The lid of a benchtop vacuum centrifuge is a clear acrylic window. Design the surround that covers its edge and gives the user a front edge to lift; we need 800 a year.

Zero is the window's centre on its underside; y runs to the rear. The window is 336 mm across, with flat edges at y = -182 (262 mm wide) and y = 179 (180 mm wide). Its sight area is a raised 290 mm disc with a seat round it, 17 mm up. Four 9 mm pockets at (±120, -148) and (±50, 168) run from the seat down to 6 mm, with 4.5 mm holes below.

An 8 mm steel hinge rod crosses at y = 187, 16.5 mm up. Steel leaves hang the window on it. They reach x = ±97, and their heels rise to 33 mm near y = 205. Fixed brackets stand at x = ±103. The deck lies 9.5 mm below zero and slopes away ahead of y = -188.

The open lid must bear 50 N on its front edge. Expect water and ethanol splashes.

The surround has to leave the sight area open, offer a grip and keep the hinge load out of the plastic. I mould it in ABS, because the curved outline, bosses and seat ring then come in one piece, with 3 mm walls and 1° of draft.

The 291 mm opening clears the raised disc by 0.5 mm all round, and its ring stands on the window's seat. Four bosses reach the floors of the pockets, where tapping screws enter from below. A 50 N push on the front edge puts 50 × 387 / 316 = 61 N on the front pair, or 31 N each.

The front edge lies at y = -219, 31 mm past the start of the slope, so fingers get under it. At the rear the roof climbs 13 mm, since the heels would break through a flat one.

The rod's holes are 8.5 mm, which leaves 0.25 mm round the rod. They lie across the mould's pull, so they are drilled afterwards.

The part in FreeCAD (millimetres):

```python
"""Lid frame. The brief's zero, the window's underside, lies at z = 259.5 here; x and y are the same."""

import math

import FreeCAD as App
import Part
from FreeCAD import Vector

LID_R, LID_TOP, LID_SKIRT, LID_FRONT, LID_BOW, LIP_HALF, SIGHT_R = 173.5, 284, 263, -219, 740, (140, 150), 145.5
TAIL_HALF = 101
RAMP_Y = 183
TAIL_TIP = (204, 297)
PIVOT_Y = 187
PIVOT_Z = 276
BEVEL = 4.5
LID_WALL = 3
ROD_D = 8  # the rod
WINDOW_T = 20
WINDOW_SEAT = 17
BOSS_H = 11
WINDOW_Z = LID_TOP - BEVEL - WINDOW_T
SEAT_Z = WINDOW_Z + WINDOW_SEAT
WINDOW_HOLES = [(s * x, y) for s in (-1, 1) for x, y in ((120, -148), (50, 168))]
LID_SIDE = [(LID_FRONT - 20, LID_SKIRT), (PIVOT_Y + 7, LID_SKIRT), (TAIL_TIP[0], TAIL_TIP[1] - 2.9)]  # its lower edge
AT = {
    "Pivot": [(Vector(s * TAIL_HALF, PIVOT_Y, PIVOT_Z), Vector(s, 0, 0)) for s in (1, -1)],
}


def pierce(shape, places, d, reach=5):
    """Holes through the sheet at these places."""
    return shape.cut([Part.makeCylinder(d / 2, 2 * reach, p - way * reach, way) for p, way in places])


def prism(outline, reach=400):
    """An outline of (y, z), drawn right across the product."""
    points = [Vector(-reach, y, z) for y, z in outline]
    return Part.Face(Part.makePolygon(points + points[:1])).extrude(Vector(2 * reach, 0, 0))


def turned(outline):
    """An outline of (r, z), turned about z."""
    points = [Vector(r, 0, z) for r, z in outline]
    return Part.Face(Part.makePolygon(points + points[:1])).revolve(Vector(0, 0, 0), Vector(0, 0, 1), 360)


def unit(v):
    return v * (1 / v.Length)


def flip(p):
    return Vector(-p.x, p.y, p.z)


def lid_plan(inset, back, z):
    """The lid's rounded plan at this height, drawn in by the inset."""
    corner_r, waist_r, tail_r = 9, 150, 12
    along = unit(Vector(LIP_HALF[1] - LIP_HALF[0], -60 - (LID_FRONT - 1), 0))  # the lip's right side
    out = Vector(along.y, -along.x, 0)
    side = out.dot(Vector(LIP_HALF[0], LID_FRONT - 1, 0))

    # centres of the arcs
    middle = Vector(0, 0, 0)
    bow = Vector(0, LID_FRONT + LID_BOW, 0)
    across = side - corner_r
    corner = out * across + along * (bow.dot(along) - math.sqrt((LID_BOW - corner_r) ** 2 - (across - bow.dot(out)) ** 2))
    across = side + waist_r
    waist = out * across - along * math.sqrt((LID_R + waist_r) ** 2 - across ** 2)
    tail = Vector(TAIL_HALF + tail_r, math.sqrt((LID_R + tail_r) ** 2 - (TAIL_HALF + tail_r) ** 2), 0)

    # points where the pieces meet, from the front to the back
    p1 = bow + unit(corner - bow) * (LID_BOW - inset)
    p2 = corner + out * (corner_r - inset)
    p3 = waist - out * (waist_r + inset)
    p4 = unit(waist) * (LID_R - inset)
    p5 = unit(tail) * (LID_R - inset)
    p6 = tail - Vector(tail_r + inset, 0, 0)
    p7 = Vector(TAIL_HALF - inset, back - inset, 0)

    # start, centre (None for a straight piece), end
    right = [(p1, corner, p2), (p2, None, p3), (p3, waist, p4), (p4, middle, p5), (p5, tail, p6), (p6, None, p7)]
    left = [(flip(b), None if c is None else flip(c), flip(a)) for a, c, b in reversed(right)]
    lift = Vector(0, 0, z)
    edges = []
    for a, c, b in right + [(p7, None, flip(p7))] + left + [(flip(p1), bow, p1)]:
        if c is None:
            edges.append(Part.LineSegment(a + lift, b + lift).toShape())
        else:
            m = c + unit((a - c) + (b - c)) * (a - c).Length
            edges.append(Part.Arc(a + lift, m + lift, b + lift).toShape())
    return Part.Wire(edges)


def lid_body(wall):
    """The lid frame's outside, or with a wall the room in it; both run on behind and below."""
    rise = (TAIL_TIP[1] - LID_TOP) / (TAIL_TIP[0] - RAMP_Y)
    end, top, ramp = TAIL_TIP[0] + 12 + 2 * wall, LID_TOP - wall, RAMP_Y + wall / 4
    height, taper = 50, 1
    body = Part.makeLoft([
        lid_plan(wall, end + 20, LID_SKIRT),
        lid_plan(wall + height * math.tan(math.radians(taper)), end + 20, LID_SKIRT + height),
    ], True, True)

    # side view, with the foot of the ramp rounded
    x, r, a = -(LID_R + 5), 12 + wall, math.atan(rise)
    t = r * math.tan(a / 2)
    foot = Vector(x, ramp - t, top)
    bend = Vector(x, ramp - t + r * math.sin(a / 2), top + r - r * math.cos(a / 2))
    head = Vector(x, ramp + t * math.cos(a), top + t * math.sin(a))
    outline = Part.makePolygon([
        head,
        Vector(x, end, top + (end - ramp) * rise),
        Vector(x, end, LID_SKIRT),
        Vector(x, LID_FRONT - 5, LID_SKIRT),
        Vector(x, LID_FRONT - 5, top),
        foot,
    ])
    side = Part.Face(Part.Wire(outline.Edges + [Part.Arc(foot, bend, head).toShape()]))
    body = body.common(side.extrude(Vector(-2 * x, 0, 0)))

    rim = []
    for e in body.Edges:
        c = e.CenterOfMass
        if c.z > top - 0.1 and c.y < end - 1 and not (abs(c.x) < 1 and c.y > 0):
            rim.append(e)
    return body.makeFillet(4.5 - wall, rim)


def lid_outside():
    outside = lid_body(0)
    outside = outside.common(prism([*LID_SIDE, (TAIL_TIP[0], LID_TOP + 30), (LID_SIDE[0][0], LID_TOP + 30)]))
    return outside.cut(turned([(0, SEAT_Z), (SIGHT_R, SEAT_Z), (SIGHT_R + 0.1, LID_TOP - BEVEL + 1), (SIGHT_R + BEVEL, LID_TOP + 1), (0, LID_TOP + 1)]))


drilled = True

frame = lid_outside()
room = lid_body(LID_WALL).cut(turned([(0, SEAT_Z), (SIGHT_R + LID_WALL - 0.2, SEAT_Z), (SIGHT_R + LID_WALL, LID_TOP - BEVEL),
                                      (SIGHT_R + LID_WALL + BEVEL, LID_TOP), (0, LID_TOP)]))
frame = frame.cut(room)

# bosses that reach into the window
boss_l = BOSS_H + LID_TOP - LID_WALL - SEAT_Z
seats = [Vector(x, y, SEAT_Z - BOSS_H) for x, y in WINDOW_HOLES]
frame = frame.multiFuse([Part.makeCone(3.9, 4.1, boss_l, p) for p in seats]).removeSplitter()
frame = frame.cut([Part.makeCone(1.65, 1.5, boss_l, p) for p in seats])
if drilled:
    frame = pierce(frame, AT["Pivot"], ROD_D + 0.5)

result = frame.removeSplitter()
Part.show(result)
```
